Four upright posts stand at the corners of a travelling steel cage that stores 12.5 t of glass.

- Datum: the top of the runner on which the post stands. The runner is 60 mm wide, its outer face level with the post's.
- A sill, 100 mm wide, meets the post's inner side from 50 to 300 mm up.
- A roof rail, 100 mm wide, lies on the post at 2,200 mm.
- Two M10 screws of the carriage below lie under the post's overhang, 21 mm inward of its middle and 31 mm to either side. They are put in and tightened from above, through holes in the roof rail and down inside the post.
- At the front corners, covers hang on the outer face by M6 screws: two at 210 mm and two at 2,170 mm, each pair 50 mm apart about the post's middle.
- Load: 43 kN down through the foot. The leaning glass adds 1 kN sideways at the top, with the post held at the sill.
- The roof may sway 5 mm.
- Room: 120 x 120 mm.
- 80 a year, preferably one piece for all corners.

Sway decides the section; the weight is easy. Square tube, 100 x 100 x 6 in S355, matches the width of sill and roof rail, so their sides lie flush. Along the flush edges, the one on the runner included, the tubes' rounded corners leave a flared groove, which the weld must fill.

The 43 kN gives about 20 MPa over the tube's full 2,160 mm². At the foot only 60 mm of the post is above the runner, whose rounded corners leave 40 mm of flat. There the two side walls bear on 480 mm², which makes about 90 MPa even without help from the welds, still little for S355. For sway, the post is a 1,900 mm cantilever above the sill. With I of about 3.1 million mm⁴, 1 kN bends it 3.5 mm, within the 5 mm allowed, at about 31 MPa.

The tube is sawn square to 2,200 mm. Both ends stay open, so that the carriage screws and their key pass down inside; the 16 mm heads clear the walls by 5 mm. Four M6 holes go through the outer wall only, drilled in a jig; the 6 mm wall gives the screws enough thread without inserts. The pairs lie evenly about the middle, so the same post turned round fits the left or the right. The rear posts carry the holes unused, which costs less than a second piece.

The model, in build123d:

```python
"""Corner post."""

from build123d import *

PLATE_T = 12
BASE_TOP = 240
SEAT = (140, 478, 10)
RAIL_Z = BASE_TOP + SEAT[2]
CARRIAGE_H = 48
CAGE_FRONT, CAGE_BACK = -2330, 3200
POST = (100, 100, 6)
RUNNER = (60, 80, 5)
PAD_Z = RAIL_Z + CARRIAGE_H
RUNNER_Z = PAD_Z + PLATE_T
FLOOR_Z = RUNNER_Z + RUNNER[1]
POST_TOP = 2590
FRAME_Y = (CAGE_FRONT + POST[1] / 2, CAGE_BACK - POST[1] / 2)
HEADER_SCREWS, SILL_SCREWS = ([(FRAME_Y[0] + y, z) for y in (-25, 25)] for z in (2560, 600))
LEFT = (-1, 0, 0)


def tube(w, h, wall):
    """Cold-formed hollow section, EN 10219."""
    with BuildSketch() as s:
        RectangleRounded(w, h, 2 * wall)
        RectangleRounded(w - 2 * wall, h - 2 * wall, wall, mode=Mode.SUBTRACT)
    return s.sketch


def holes(points, into, d, depth):
    with Locations(*[Plane(p, z_dir=-Vector(into)).location for p in points]):
        Hole(d / 2, depth)


with BuildPart() as p:
    extrude(tube(*POST), amount=POST_TOP - FLOOR_Z)
    holes([(POST[0] / 2, y - FRAME_Y[0], z - FLOOR_Z) for y, z in HEADER_SCREWS + SILL_SCREWS], LEFT, 6, 2 * POST[2])

result = p.part
```
